- Needed: 40 a year, for a clean-room stage that turns photomasks.
- Job: close one end of its flat box, hold the host's 9-pin plug connection and show three signal lamps.
- Datum: middle of the foot on the base, and the box's outer face; y across, z up.
- Side walls 138 mm apart, cover at z 37.5. Their M3 clearance holes lie 3 mm behind the outer face: base and cover at y ±44, side walls at z 6.25 and 31.25.
- D-sub socket at y 22, z 18.5: its flange, 30.8 x 12.5 mm, lies on the outer face, and its body behind is 19.2 x 10.7 mm. Two M3 jack posts, 25 mm apart, reach 4.2 mm past the flange.
- Lamps, 3 mm across, at y 42, 48 and 54, z 14.6. They end 2 mm behind the outer face; their 3.8 mm collars begin 6.2 mm behind it.
- Load: the plug is pushed and pulled by hand.

Three lamps decide how thick this wall can be. Their collars begin 6.2 mm behind the outer face, so a 6 mm wall clears them by 0.2 mm, and the lamps sit in 3.5 mm holes without standing out.

Six millimetres also suits the threads. The M3 screws from base, cover and side walls enter the edges with 1.5 mm of metal on each side, and the jack posts find thread over their whole 4.2 mm. They screw straight into the wall, so no loose nuts are needed behind the socket.

The cut-out is 19.8 x 11.4 mm with rounded corners. That leaves at least 0.3 mm round the socket's body, and the flange covers it.

I mill the wall from 6061-T6 lying flat, with all openings cut from one side, and anodise it black. The eight edge threads, 7 mm deep, are drilled in a jig. Forty a year would not repay a casting.

CAD program (CadQuery, mm):

```python
"""Socket wall. x = 0 is the middle of its thickness: the box's outer face is at x = -3. y and z are as in the brief."""

import cadquery as cq

PITCH = {2: 0.4, 2.5: 0.45, 3: 0.5, 4: 0.7, 5: 0.8, 6: 1}
CHIP_ROOM = 3  # pitches of plain hole under a blind thread
BASE_W = 150
BASE_T = 9
WALL_T = 6
WALL_H = 37.5
END_W = BASE_W - 2 * WALL_T
END_SCREW_Y = 44
CORNER_PITCH = 25
CORNER_SCREW_Z = ((WALL_H - CORNER_PITCH) / 2, (WALL_H + CORNER_PITCH) / 2)
WALL_THREAD = 7  # M3 in the walls' edges
PORT_Z = 27.5
BOARD_Y = 38
BOARD_T = 1.6
STANDOFF_H = 10
STANDOFF_WASHER_T = 1
BOARD_Z = BASE_T + STANDOFF_WASHER_T + STANDOFF_H
LAMP_Y, LAMP_PITCH, LAMP_H, LAMP_HOLE = 10, 6, 2, 3.5  # on the board; the lamps lie in holes of the socket wall
SOCKET_Y = 22
SOCKET_PITCH = 25
SOCKET_CUTOUT = (19.8, 11.4, 3.2)

LAMPS = [LAMP_Y + k * LAMP_PITCH for k in (1, 0, -1)]  # present, turned, home
LAMP_WINDOWS = [(BOARD_Y + y, BOARD_Z - BASE_T + BOARD_T + LAMP_H) for y in LAMPS]
END_WALL_THREADS = {
    "<Z": [(0, -END_SCREW_Y), (0, END_SCREW_Y)],
    ">Z": [(0, -END_SCREW_Y), (0, END_SCREW_Y)],
    "<Y": [(0, z) for z in CORNER_SCREW_Z],
    ">Y": [(0, z) for z in CORNER_SCREW_Z],
}


def turned(*profile):
    """A solid of revolution about z, from (diameter, z) corners."""
    return (
        cq.Workplane("XZ")
        .polyline([(d / 2, z) for d, z in profile])
        .close()
        .revolve(360, (0, 0), (0, 1))
    )


def tapped(d, depth):
    """The room of a blind tapped hole below z = 0."""
    core, deep = d - PITCH[d], depth + CHIP_ROOM * PITCH[d]
    return turned((0, 0), (d, 0), (d, -depth), (core, -depth), (core, -deep), (0, -deep - 0.3 * core))


def end_wall():
    wall = cq.Workplane("XY").box(WALL_T, END_W, WALL_H, centered=(True, True, False))
    thread = tapped(3, WALL_THREAD).val()
    for face, points in END_WALL_THREADS.items():
        wall = (
            wall.faces(face)
            .workplane(origin=(0, 0, 0))
            .pushPoints(points)
            .cutEach(lambda loc: thread.moved(loc), True)
        )
    return wall


# D-sub 9 cut-out and threads for its jack posts
socket_w, socket_h, socket_r = SOCKET_CUTOUT
socket = (
    cq.Workplane("YZ", origin=(0, SOCKET_Y, PORT_Z - BASE_T))
    .placeSketch(
        cq.Sketch()
        .rect(socket_w, socket_h)
        .vertices()
        .fillet(socket_r)
        .reset()
        .rarray(SOCKET_PITCH, 1, 2, 1)
        .circle(3 / 2)
    )
    .extrude(WALL_T, both=True)
)
lamp_holes = (
    cq.Workplane("YZ")
    .pushPoints(LAMP_WINDOWS)
    .circle(LAMP_HOLE / 2)
    .extrude(WALL_T, both=True)
)

result = end_wall().cut(socket).cut(lamp_holes)
```
